- Turns the two leg cranks of a walking toy at 80 rpm, driven by one gear wheel.
- Datum: middle of the gearbox, z 0, on the shaft's axis.
- Cranks: two identical plastic pieces, one pushed on from each end. Their hubs are 6 mm outside, begin at z ±8 and run in bearings centred at ±9.8. They must end up 180 degrees apart without measuring. Each crank's bore can carry a flat, square to its crank pin.
- Output wheel: plastic, z −7.4 to −3.4 with its hub, pushed on from the right (−z) end.
- A neighbouring gear, 16.7 mm across on an axis 10.5 mm away, fills z −1.9 to 0.6 and can float 0.4 mm.
- Torque up to 110 N mm, which may all go to one crank: 36 N, 10 mm outside the middle of its bearing. A child's pull on a leg at the end of its stroke can put about 440 N there, straight toward the axis.
- Outer limit: z ±15.
- 100,000 pieces yearly.

The neighbouring gear comes within 2.15 mm of the axis, so the shaft must be slim there. At 3.8 mm it clears the teeth by 0.25 mm.

At this volume a cold header forms ends, collar and flats without cutting, from the alloy heading steel 42CrMo4. The shaft is then hardened and tempered to a yield of at least 1000 MPa, nickel plated, and baked straight after, so that hydrogen from the plating can't make it brittle.

The wheel presses on a knurled 4.2 mm seat and stops against a collar, 5.6 mm across and 0.8 mm thick. The collar ends at z −2.6, 0.7 mm short of the neighbour, more than that gear's float.

Beyond z ±8 each end has a flat 1.3 mm from the axis. Both flats lie on the same side. As the cranks are identical and face each other, they can only go on with their pins opposed. The flats' ends also stop the hubs at the right depth, with 6.5 mm of grip.

The worst bending is at a flat: 36 x 10 = 360 N mm on 4.1 mm³, about 87 MPa, which this steel bears. The 440 N of a child's pull sets the shaft's size and steel. That pull acts along the flat, where the section has 5.1 mm³: 440 x 10 = 4400 N mm makes about 860 MPa, under the yield of 1000 MPa. A 3 mm shaft of C10C, with its flats 1 mm from the axis, has only 2.5 mm³ there: it would see about 1750 MPa, some four times what that steel bears, and bend. Two things are asked of the designers of wheel and cranks: a wheel bore that presses on the 4.2 mm seat, and crank bores that press on 3.8 mm with a flat 1.3 mm from the axis, which leaves the 6 mm hubs a wall of 1.1 mm. Chamfers of 0.3 mm start the presses.

CAD program (OpenSCAD, mm):

```openscad
// Crankshaft. Both flats lie on one side and each crank's flat is square to its pin, so the cranks go on only 180 degrees apart.

$fn = 96;

SHAFT = 3.8; // 42CrMo4, hardened and tempered to a yield of at least 1000 MPa, for a child's pull on a leg
SHAFT_LONG = 29;
OUTPUT_Z = [-7.4, -4.2];
SHAFT_FLAT = 1.3;
SHAFT_SEAT = 4.2;
SHAFT_COLLAR = [5.6, 0.8];
COLLAR_Z = OUTPUT_Z[1] + 0.8;
CRANK_HUB_Z = 8;

// Radius and height, from the right end to the left.
module shaft_profile() {
    r = SHAFT / 2;
    seat = SHAFT_SEAT / 2;
    collar = SHAFT_COLLAR[0] / 2;
    end = SHAFT_LONG / 2;
    polygon([
        [0, -end],
        [r - 0.3, -end],
        [r, 0.3 - end],
        [r, OUTPUT_Z[0] - 0.4],
        [seat, OUTPUT_Z[0]],
        [seat, COLLAR_Z],
        [collar, COLLAR_Z],
        [collar, COLLAR_Z + SHAFT_COLLAR[1]],
        [r, COLLAR_Z + SHAFT_COLLAR[1]],
        [r, end - 0.3],
        [r - 0.3, end],
        [0, end]
    ]);
}

module shaft_flat() {
    translate([-5, SHAFT_FLAT, CRANK_HUB_Z])
        cube([10, 5 - SHAFT_FLAT, 20 - CRANK_HUB_Z]);
}

module shaft() {
    difference() {
        rotate_extrude() shaft_profile();
        shaft_flat();
        mirror([0, 0, 1]) shaft_flat();
    }
}

shaft();
```
